- Upper half of a toy robot's bent right arm, one rigid piece from shoulder to wrist. 100,000 a year.
- Datum: the elbow. The forearm points to -y and drops 43 degrees when fitted; z is its upper side; v points away from the body.
- Shoulder hub: along v through y = 35.4, z = 18.2. A 7.2 mm neck starts from a step at v = -19.2. A 9 mm spring and washer press the arm on that step with 20 N, the spring bearing at v = -15.2.
- Claw: a stem 10 mm wide and 3.4 mm high above z = 0 leaves the wrist at y = -20; inside, from y = -18.2, it widens to 14.4 mm.
- Wrist ornament: 16.4 mm round at y = -20, seated at z = 7, with a 2.4 mm peg at y = -14.8.
- Lower half: 2.3 x 8 mm screws from below at v/y = -7/20.5 and 0/-5.5.
- Shoulder cap: two posts, 8 mm across, run front to back at v = -10.9, 11.9 mm above the hub's axis, and at v = 0.6, 4.4 mm above it.
- A child may pull the claw with 70 N, half of it on this piece.

The arm has to trap the claw's stem and still slide onto the hub, so it splits into an upper and a lower shell. The parting follows the arm's bent middle and runs level across the hub's bore, which leaves a clean half-bore of 7.5 mm.

It is moulded in ABS with 1.6 mm walls, but two places are thinner: 0.8 mm under the notch on top of the elbow, and 1.0 mm on the outer side where the arm narrows toward the hub. At the shoulder the wall is left 4 mm thick, from v = -19.2 to -15.2, because the spring clamps it there. Outside it a 9.3 mm bore admits spring and washer. The top ends 6 mm above the hub, under one of the cap's posts, and the arm narrows there to pass the other.

The wrist has a slot 10.2 mm wide. The claw's wider end bears on 2.1 mm at each side: 35 / (2 x 2.1 x 3.4) = 2.5 MPa.

Screws enter from below into bosses here, so the upper side stays clean. A round seat and one peg hole take the wrist ornament. The forearm is 9.6 mm deep with rounded edges. The gate is at the wrist.

The part in build123d (millimetres):

```python
"""Right arm front, the upper half. It is drawn as a left arm, with v as x, and mirrored at the end, so that v is -x in the finished piece."""

from functools import cache
from math import atan2, copysign, cos, radians, sin, tan
from build123d import *

WALL = 1.6
DRAFT, CORE_DRAFT = 1.5, 0.6
PEG_D = 2.4
PEG_PLAY = 0.1
FRONT = 1
PILOT_D = 1.8
CLEAR_D = 2.5
BOSS_D, TUBE_D, WELL_D = 5, 7.4, 4.8
SPIGOT_D, SPIGOT_RISE, WELL_FLOOR = 4, 0.8, 1.5
SCREW_SEAT = SPIGOT_RISE + WELL_FLOOR
WASHER_D = 7
SHOULDER_Z = 143.5
ELBOW, FOREARM_DROP = (58.4, -13.5, 106), 43
ELBOW_R, ARM_KINK, ARM_DEPTH, ARM_BEVEL, ARM_TOP = 10.6, 11.5, 10.8, 5, 6
UPPER_ARM = [(2, -10.5, 9), (ARM_KINK, -12.2, 8.6), (24.5, -19.2, 5.4), (27, -19.2, 4.4), (30.6, -19.2, -0.2), (34.2, -19.2, -4.6), (40.3, -19.2, -4.6), (52, -19.2, -4.6)]  # y, inner x, outer x
WRIST_Y, WRIST_HALF, FOREARM_HALF, FOREARM_DEPTH = -20, 12.3, 13.2, 9.6
ELBOW_DISCS = [(-17, -1.6), (18, 1.6)]
ARM_SCREWS, ARM_JOINT_RISE = [(-7, 20.5), (0, -5.5)], 1.5
CLAW_DEPTH = 7
WRIST_D = 16.4
WRIST_PEGS = (-14.8, -25.2)
HUB_NECK_D = 7.2
HUB_END_X = 43.2


def outline(corners, inset=0.0):
    """A closed wire through corners (u, v) or (u, v, radius), its sides moved in by inset."""
    points = [Vector(c[0], c[1]) for c in corners]
    hand = copysign(1, sum(a.cross(b).Z for a, b in zip(points, points[1:] + points[:1])))
    turns = []
    for k, (point, corner) in enumerate(zip(points, corners)):
        into, out = (point - points[k - 1]).normalized(), (points[(k + 1) % len(points)] - point).normalized()
        turn = atan2(into.cross(out).Z, into.dot(out))
        inward = Vector(-into.Y - out.Y, into.X + out.X).normalized() * hand
        point += inward * (inset / cos(turn / 2))
        if len(corner) < 3 or not corner[2]:
            turns.append((point, None, point))
            continue
        convex = copysign(1, turn * hand)
        radius = max(corner[2] - inset * convex, 0.2)
        reach = radius * tan(abs(turn) / 2)
        turns.append((point - into * reach, point + inward * convex * radius * (1 / cos(turn / 2) - 1), point + out * reach))
    edges = []
    for (start, middle, end), (following, _, _) in zip(turns, turns[1:] + turns[:1]):
        if middle is not None:
            edges.append(Edge.make_three_point_arc(start, middle, end))
        if (following - end).length > 1e-6:
            edges.append(Edge.make_line(end, following))
    return Wire(edges)


def oblong(u0, u1, v0, v1, radius=0):
    return [(u0, v0, radius), (u1, v0, radius), (u1, v1, radius), (u0, v1, radius)]


def stepped(plane, corners, *levels):
    """A solid through an outline at levels (height, inset) over a plane."""
    return Solid.make_loft([plane * outline(corners, inset).moved(Location((0, 0, height))) for height, inset in levels], ruled=True)


def pad(plane, corners, start, end, grow=0.0, draft=DRAFT, bevel=0.0, edge=0.0, parting=None):
    """An outline extruded from start to end. It has its size at the parting (or the start) and narrows toward the end, where its edge may be bevelled or rounded."""
    way = copysign(1, end - start)
    level = lambda height, more=0: (height, way * (height - (start if parting is None else parting)) * tan(radians(draft)) - grow + more)
    solid = stepped(plane, corners, level(start), *([level(end - way * bevel)] if bevel else []), level(end, bevel))
    return solid.fillet(edge, solid.faces().sort_by(Axis(plane.origin, plane.z_dir * way))[-1].edges()) if edge else solid


def sketch(plane, corners, height=0.0):
    return Face(plane.offset(height) * outline(corners))


def half_section(profile):
    """A sketch through corners (radius, height), to be revolved about z."""
    return sketch(Plane.XZ, profile)


def spun(plane, profile, arc=360):
    """A profile (radius, height) revolved about the plane's normal, from its x axis on."""
    return plane * Solid.revolve(half_section(profile), arc, Axis.Z)


def post(plane, d, start, end, draft=CORE_DRAFT, lead=0.0):
    """A round post or hole, d across at the start and narrowing by the draft; lead flares its start, or chamfers it if negative."""
    way, radius = copysign(1, end - start), d / 2
    mouth = [(radius + lead, start), (radius, start + way * abs(lead))] if lead else [(radius, start)]
    return spun(plane, [(0, start), *mouth, (radius - abs(end - start) * tan(radians(draft)), end), (0, end)])


def at(plane, point, height=0.0, angle=0.0, flip=False):
    """The plane moved to a point of its own, turned about its normal, and perhaps turned over."""
    return Plane(plane.location * Location((point[0], point[1], height), (0, 0, angle)) * Location((0, 0, 0), (180 * flip, 0, 0)))


def beyond(point, normal):
    """All that lies past a point in the direction of a normal."""
    plane = Plane(point, z_dir=normal)
    return Solid.make_box(400, 400, 200, at(plane, (-200, -200)))


def cut(*tools):
    add(list(tools), mode=Mode.SUBTRACT)


def boss(plane, length):
    return post(plane, BOSS_D, 0, -length, -CORE_DRAFT)


def tube(plane, length):
    return post(plane, TUBE_D, 0, length, -CORE_DRAFT)


def spigot(plane, root=0.5):
    return post(plane, SPIGOT_D, SPIGOT_RISE, -root, -CORE_DRAFT, -0.2)


def pilot(plane, depth, top=SPIGOT_RISE, d=PILOT_D):
    return post(plane, d + 0.04, top, -depth, CORE_DRAFT, 0.2)


def well(plane, length, root=0.0):
    recess, flare = SPIGOT_D / 2 + 0.08, tan(radians(CORE_DRAFT))
    return spun(plane, [(0, -root), (recess + 0.03 + root * flare, -root), (recess, SPIGOT_RISE), (CLEAR_D / 2, SPIGOT_RISE), (CLEAR_D / 2 + 0.02, SCREW_SEAT),
                        (WELL_D / 2, SCREW_SEAT), (WELL_D / 2 + (length - SCREW_SEAT) * flare, length), (0, length)])


def peg_hole(plane, inside, outside):
    return post(plane, PEG_D + PEG_PLAY / 2, inside, outside, -CORE_DRAFT)


ARM_PLACE = Location((ELBOW[0], ELBOW[1], ELBOW[2] - SHOULDER_Z), (FOREARM_DROP, 0, 0))
ARM_HUB = (ARM_PLACE.inverse() * Location((ELBOW[0], 0, 0))).position


def arm_middle(y):
    return max(y - ARM_KINK, 0) * ARM_HUB.Z / (ARM_HUB.Y - ARM_KINK)


def arm_parting(y):
    """The halves part along the arm's middle, but level across the hub's bore."""
    return ARM_HUB.Z if abs(y - ARM_HUB.Y) < 5 else arm_middle(y)


def arm_joints():
    return [at(Plane.XY, place, arm_parting(place[1]), flip=True) for place in ARM_SCREWS]


def arm_body(side, grow=0.0):
    """Upper arm, elbow and forearm on one side of the parting, or with a negative grow the room in them."""
    lean, past = tan(radians(DRAFT)), bool(grow)
    def section(y, x0, x1):
        deep = (ARM_DEPTH if y >= ARM_KINK else ARM_DEPTH - 3) + grow * 1.2
        x0, x1, bevel = x0 - grow * 1.05, x1 + grow * 1.05, ARM_BEVEL + grow * 0.6
        rim, flank = side * (arm_parting(y) - arm_middle(y)), deep - bevel
        across = [(x0 - past * lean, rim - past), (x0 + (flank - rim) * lean, flank), (x0 + bevel, deep), (x1 - bevel, deep), (x1 - (flank - rim) * lean, flank), (x1 + past * lean, rim - past)]
        return Wire.make_polygon([(x, y, arm_middle(y) + side * z) for x, z in across])
    hinge = lambda y: Plane((0, y, 0), x_dir=(0, side, 0), z_dir=(1, 0, 0))
    turned = lambda y, profile: spun(at(hinge(y), (0, 0), angle=-90), profile) if grow else spun(hinge(y), profile, arc=180)
    cheek, r = FOREARM_HALF + 0.8 + grow, ELBOW_R + grow
    forearm = [(-WRIST_HALF, WRIST_Y, 3.6), (WRIST_HALF, WRIST_Y, 3.6), (FOREARM_HALF, 0), (-FOREARM_HALF, 0)]
    with BuildPart() as body:
        add(Solid.make_loft([section(*row) for row in UPPER_ARM], ruled=True))
        add(pad(Plane.XY, forearm, -side * past, side * (FOREARM_DEPTH + grow), grow, edge=3.2 + grow, parting=0))
        add(turned(0, [(0, -cheek - 0.4), (r, -cheek, 2.6 + grow), (r, cheek, 2.6 + grow), (0, cheek + 0.4)]))
        for x, y in ELBOW_DISCS:
            way = copysign(1, x)
            disc = [(0, 10), (6.8, 10), (6.6, abs(x) - 1.2, 0.8), (4.6, abs(x) - 1), (4.3, abs(x) - 0.1), (0, abs(x))] if not grow else [(0, 10), (5.1, 10), (5, abs(x) - 2.7), (0, abs(x) - 2.4)]
            add(turned(y, [(radius, way * h, *rest) for radius, h, *rest in disc]))
        if side == FRONT:
            cut(post(at(Plane.XY, (0, WRIST_Y)), WRIST_D + 0.3 - 2 * grow, CLAW_DEPTH + grow, 15, -3))  # seat of the wrist ornament
    return body.part


def arm_half(side):
    joints, up = arm_joints(), Vector(0, sin(radians(FOREARM_DROP)), cos(radians(FOREARM_DROP)))
    hub = Plane(ARM_HUB, x_dir=(0, 0, -side), z_dir=(1, 0, 0))
    clamp_x = HUB_END_X - ELBOW[0]
    saddle = pad(Plane.XY.offset(ARM_HUB.Z), oblong(-25, clamp_x, ARM_HUB.Y - 5.5, 55), -side * 12, side * 20, draft=-CORE_DRAFT, parting=0)  # the wall that the spring presses on the hub's step
    add(arm_body(side))
    cut(arm_body(side, -WALL).cut(saddle, *((boss if side == FRONT else tube)(at(joint, (0, 0), side * 4), 24) for joint in joints)))
    cut(beyond(ARM_HUB + up * ARM_TOP, up), post(hub, HUB_NECK_D + 0.3, -21, clamp_x + 1, 0), post(hub, WASHER_D + 2.3, clamp_x + 1, 8, 0))
    cut(pad(Plane.XY, oblong(-5.1, 5.1, WRIST_Y - 1, WRIST_Y + 2.5), -side, side * 3.5, draft=1, parting=0))
    if side == FRONT:
        add([spigot(at(joint, (0, 0), ARM_JOINT_RISE), 3.5) for joint in joints])
        cut(*(pilot(at(joint, (0, 0), ARM_JOINT_RISE), 7) for joint in joints), peg_hole(at(Plane.XY, (0, WRIST_PEGS[0])), 4, 8))
        cut(pad(Plane.XY, oblong(-9.2, 9.2, -3.2, 3.4), ELBOW_R - 0.8, 13, draft=-3) - Solid.make_loft([Wire.make_polygon([(x, y, z) for x, z in ((-12, 0), (12, 0), (12, h), (-12, h))]) for y, h in ((-4, 9), (4, 10))]))  # notch between the cheeks
    else:
        cut(*(well(at(joint, (0, 0), ARM_JOINT_RISE), 20, 3.5) for joint in joints))


@cache
def make_left_arm_front():
    with BuildPart() as arm:
        arm_half(FRONT)
    return arm.part


part = make_left_arm_front()

with BuildPart() as other:
    add(part)
    mirror(about=Plane.YZ, mode=Mode.REPLACE)

result = other.part
```
